The last planet stage of a gearbox drives a brush through this piece. Distances are from the mounting face, plus toward the brush.

- Brush hub: 10 mm bore, 4 x 4 mm key in a seat 20 mm long, open at the shaft's end at +27 mm.
- Two 10 x 22 x 6 bearings, from -11 to -5 and -4 to +2 mm, with a 1 mm spacer between. Both go on from the brush end.
- A 0.3 mm shim and a 10 x 1 circlip follow the front bearing.
- Three hardened 5 x 14 mm dowel pins on an 8.7 mm radius carry 9 mm planets, which need the space from -26.4 to -17.15 mm. The pins start at -26.05 mm.
- The ring gear round them has a 27 mm bore; the flange ends at -11 mm.
- 20 N m peak, both ways; 150 N sideways at the tip.
- 3,000 a year.

Shaft and planet carrier are one piece of 42CrMo4, turned from 28 mm bar. A separate disc on a 10 mm seat would leave only 1.2 mm beside the pin holes.

The disc is 26.6 mm across, 0.2 mm clear of the ring, and 5.5 mm thick, so it grips 5.1 mm of each pin. Its holes are reamed to 4.99 mm for a press fit. It stops 0.65 mm short of the flange, and a 12 mm collar bridges that gap to the bearing's inner ring.

The journal is ground to 10.005 mm for a light press, with a 9.6 mm relief at the collar. The extension is 9.99 mm, so the bearings slide over it. The circlip's groove is 9.6 mm across and 1.1 mm wide.

The keyway is 2.5 mm deep and ends in the cutter's radius. The largest circle left beside it is 7.49 mm, which sees 16 x 20,000 / (π x 7.49³) = 242 MPa in shear, against about 430 at yield.

CAD program (CadQuery, mm):

```python
"""Output shaft. In one piece with the third stage's carrier. Origin level with the mounting face; keyway on +x."""

import cadquery as cq

FLANGE_L = 8.5
HOUSING_L = 41.5
EDGE, BREAK = 0.5, 0.2  # chamfers on outer edges and on small ones
BOSS_H = 2
REAR_SPIGOT_L = 5
WASHER_T = 0.5
BEARING_BORE = 10
BEARING_W = 6
JOURNAL_D = BEARING_BORE + 0.005
RIB_W = 1
SHAFT_D, SHAFT_OUT = 9.99, 25  # 10 h7, which slides through the bearings
KEY_W, KEY_DEPTH, KEY_L, KEY_CHAMFER = 4, 2.5, 20, 0.5  # seat for a DIN 6885 key 4 x 4
GROOVE_D = 9.6
GROOVE_W = 1.1
SHIM_T = 0.3
COLLAR_D = 12  # on the shaft, for the inner bearing
MODULE = 0.6
RING_TEETH = 46
PLANET_TEETH = (14, 17, 17)
PLANETS, PLANET_W, CARRIER_T = 3, (5, 5, 9), (3.5, 3.5, 5.5)
PIN_D = (3, 3, 5)
CARRIER_D, STAGE_PLAY = 26.6, 0.25
STAGE_WASHER_T = 0.3
PIN_PRESS = 0.01
ORBIT_R = [MODULE * (RING_TEETH - z) / 2 for z in PLANET_TEETH]
HOUSING_Z = -FLANGE_L - HOUSING_L
WASHER_Z = HOUSING_Z + REAR_SPIGOT_L
FLOOR_Z = [WASHER_Z + WASHER_T + sum(PLANET_W[:k] + CARRIER_T[:k]) + k * (STAGE_PLAY + STAGE_WASHER_T) for k in range(3)]
CARRIER_Z = [z + w + STAGE_PLAY for z, w in zip(FLOOR_Z, PLANET_W)]
CARRIER_FRONT_Z = [z + t for z, t in zip(CARRIER_Z, CARRIER_T)]
BEARING_Z = (BOSS_H - BEARING_W, BOSS_H - 2 * BEARING_W - RIB_W)
GROOVE_Z = BOSS_H + SHIM_T
TIP_Z = BOSS_H + SHAFT_OUT

steps = [(CARRIER_D, CARRIER_Z[2]), (COLLAR_D, CARRIER_FRONT_Z[2]),
         (GROOVE_D, BEARING_Z[1]),  # grinding relief
         (JOURNAL_D, BEARING_Z[1] + GROOVE_W), (GROOVE_D, GROOVE_Z), (SHAFT_D, GROOVE_Z + GROOVE_W), (0, TIP_Z)]
profile = [(0, CARRIER_Z[2])]
for (d, z), (_, end) in zip(steps, steps[1:]):
    profile += [(d / 2, z), (d / 2, end)]
profile.append((0, TIP_Z))

shaft = (
    cq.Workplane("XZ")
    .polyline(profile).close()
    .revolve(360, (0, 0, 0), (0, 1, 0))
    .faces(">Z").edges().chamfer(EDGE)
    .edges(cq.selectors.RadiusNthSelector(-1)).chamfer(BREAK)  # both rims of the carrier
    .faces("<Z").workplane(origin=(0, 0, 0))
    .polarArray(ORBIT_R[2], 0, 360, PLANETS)
    .hole(PIN_D[2] - PIN_PRESS)
)
for depth, taper in ((KEY_DEPTH, 0), (KEY_CHAMFER, -45)):
    shaft = shaft.cut(
        cq.Workplane("YZ", origin=(SHAFT_D / 2 - depth, 0, TIP_Z))
        .slot2D(2 * KEY_L, KEY_W, 90)
        .extrude(KEY_DEPTH, taper=taper)
    )

result = shaft
```
